A toothed belt on a pool robot's front pulley needs a wall on its inner side to stop it from walking off. The pulley is acetal, and its end face, taken as zero, is a ring from 30.2 to 34.6 mm radius, notched by tooth grooves down to 32 mm; the belt's edge runs 1.3 mm outward of that face, and its lugs reach 40 mm radius. Inside, a wheel carrier of 9 mm radius turns with the pulley and must stay reachable, and so must three screws on a 23 mm radius, whose pockets reach out to 26.6 mm; each belt run pulls 17 N, all of it works under water, and 40,000 are wanted a year.

A flange in one piece with the pulley would trap the tooth grooves in the mould, so it is a separate ring. It is moulded in acetal like the pulley, because only then can the two be welded. An ultrasonic weld won't take reliably on a plain flat face, so the face that meets the pulley has a pointed ridge all round at 31.1 mm radius, 0.5 mm high and 1 mm wide at its foot, which melts into the weld. It stands midway between the pulley's bore and the roots of the tooth grooves, where the end face is unbroken.

The ring is 2 mm thick where it lies on the pulley's end. Its bore of 27.5 mm radius overlaps the unbroken part of that face completely, leaves the wheel's middle open and clears the screws' pockets by 0.9 mm. Beyond the pulley's drum it thickens to 3 mm toward the belt, which leaves 0.3 mm to the belt's edge. The small step also centres the ring over the drum.

The rim reaches 40.8 mm radius, 0.8 mm past the belt's lugs, so the whole belt edge has a wall beside it. Its outer 2 mm slope away by 0.6 mm and lead a wandering belt back in. The back is flat, and the mould parts there.

The model, in CadQuery:

```python
"""Front flange. z runs outward along the axle from the robot's middle; the pulley's end face lies at z = 158."""

import math
import cadquery as cq

REAR_R = 79
FRONT_R = 47.5
REAR = (180, REAR_R)
FRONT = (-128, FRONT_R)
HUB_IN = 158
BELT_IN = 159.3
BELT_T = 2.2
BELT_LUG = 3
BELT_TEETH = 98
REAR_TEETH = 40
FRONT_TEETH = 24
WHEELBASE = math.dist(REAR, FRONT)


def belt_pitch():
    """The pitch at which the belt's teeth close round both pulleys."""
    pitch = 10
    for _ in range(20):
        step = (REAR_TEETH - FRONT_TEETH) * pitch / math.tau
        lean = math.asin(step / WHEELBASE)
        pitch = 2 * (WHEELBASE * math.cos(lean) + step * lean) / (BELT_TEETH - (REAR_TEETH + FRONT_TEETH) / 2)
    return pitch


PITCH = belt_pitch()
FRONT_PITCH_R = FRONT_TEETH * PITCH / math.tau
FRONT_BORE = 30
WELD_R = 31.1  # middle of the unbroken land on the pulley's end face
WELD_RIDGE = 0.5  # the ridge's height, and half its width at the foot; it melts into the weld
bore = FRONT_BORE - 2.5
pitch_r = FRONT_PITCH_R

drum, rim, top = pitch_r - BELT_T / 2 - 0.1, pitch_r + BELT_T / 2 + BELT_LUG + 0.8, BELT_IN - 0.3
flange = (
    cq.Workplane("XZ")
    .polyline([(bore, HUB_IN - 2), (rim, HUB_IN - 2), (rim, top - 0.6), (rim - 2, top), (drum, top), (drum, HUB_IN),
               (WELD_R + WELD_RIDGE, HUB_IN), (WELD_R, HUB_IN + WELD_RIDGE), (WELD_R - WELD_RIDGE, HUB_IN), (bore, HUB_IN)])
    .close()
    .revolve(360, (0, 0, 0), (0, 1, 0))
)

result = flange
```
